A balloon probe's round hull lets cooling air out under a small cowl on its side. This part closes the cowl's open underside.

Distances are from the hull's vertical axis.
- The cowl is a half-round hood: outside radius 23 mm, wall 1.5 mm, centred 144 mm from the axis. Its underside is flat and level.
- The hull has a radius of 150 mm at that height.
- The upper shell's lower edge lies 2 mm beneath the cowl. Don't cover the seam below it.
- Stop twigs, grass and anything else thicker than 4 mm.
- Leave at least 200 mm² open for the air.
- It works outdoors, in rain and down to -55 °C.
- One is needed a year.

The space between cowl and hull is a crescent, so the part is one too: a 23 mm radius disc cut away at 150.5 mm, which leaves 0.5 mm to the hull. It is laser-cut from 0.91 mm aluminium 5052, thin enough to stay about 1 mm above the shell's edge.

Seven slots, 3.5 mm wide at 5 mm pitch, stop a 4 mm twig and leave 1.5 mm bars. They run outward from the hull, and their lengths follow the crescent: 12 mm for the middle three, then 10 and 7. They end about where the cowl's wall begins, so nearly all of the rim under it is left for glue. Together they open about 227 mm². Larger openings would have to come from thinner bars or wider slots, so this mesh is a real restriction on the airflow.

The model, in CadQuery:

```python
"""Outlet mesh."""

import cadquery as cq

THIN = 0.91
HULL_R = 150
COWL_X = 144
COWL_R = 23
MESH_PITCH, MESH_SLOT_W, MESH_SLOTS = 5, 3.5, (7, 10, 12, 12, 12, 10, 7)

hull = cq.Workplane("XY").circle(HULL_R + 0.5).extrude(-THIN)
part = cq.Workplane("XY").center(COWL_X, 0).circle(COWL_R).extrude(-THIN).cut(hull)

for k, length in enumerate(MESH_SLOTS, -(len(MESH_SLOTS) // 2)):
    slot = (
        cq.Workplane("XY")
        .center(HULL_R + 2 + length / 2, k * MESH_PITCH)
        .slot2D(length, MESH_SLOT_W)
        .extrude(-THIN)
    )
    part = part.cut(slot)

result = part
```
